- Forty a year of the plain long wall of a robot's cargo space.
- It closes an opening 760 mm long and 375 mm high between two rails and two posts.
- Every side of the opening has a soft edging strip in a slot. Its groove takes a 2 mm sheet and is 5 mm deep, measured from the edge of the opening.
- The strips are pushed onto the wall first. With them on, it slides down between the posts from above, before the top rail goes on.
- Crates rub and lean against the inside; people see and touch the outside.
- Two people lift the whole robot, so weight counts.
- Dry indoor use with occasional spills.

The groove fixes the sheet at 2 mm; what remains is the material and how far it reaches in. I choose 5052-H32 aluminium. At 769 × 384 mm it weighs 1.6 kg, where steel of the same thickness would weigh 4.6.

The sheet laps 4.5 mm into each strip. That leaves 0.5 mm at every edge before it touches the groove's bottom, which covers cutting and frame tolerances. The corners stand bare past the strips' ends, so a 2 mm radius blunts them for the hands that push the strips on and lower the wall.

All four edges are held, so the panel needs no folds, holes or screws. It is one laser-cut outline, powder coated on both faces against scuffs and spills.

CAD program (CadQuery, mm):

```python
"""Side panel."""

import cadquery as cq

LENGTH = 800
POST_LENGTH = 580
UNDERSIDE = 160
MIDDLE_Z = 335
PROFILE = 20
HALF = PROFILE / 2
LONG_RAIL = LENGTH - 2 * PROFILE
RIM_Z = UNDERSIDE + POST_LENGTH
TOP_Z = RIM_Z - HALF
UPPER_BAY = TOP_Z - MIDDLE_Z - PROFILE
PANEL, PANEL_LAP, PANEL_R = 2, 4.5, 2
width = LONG_RAIL
height = UPPER_BAY

result = (
    cq.Workplane("XY")
    .rect(width + 2 * PANEL_LAP, height + 2 * PANEL_LAP)
    .extrude(PANEL)
    .edges("|Z")
    .fillet(PANEL_R)
)
```
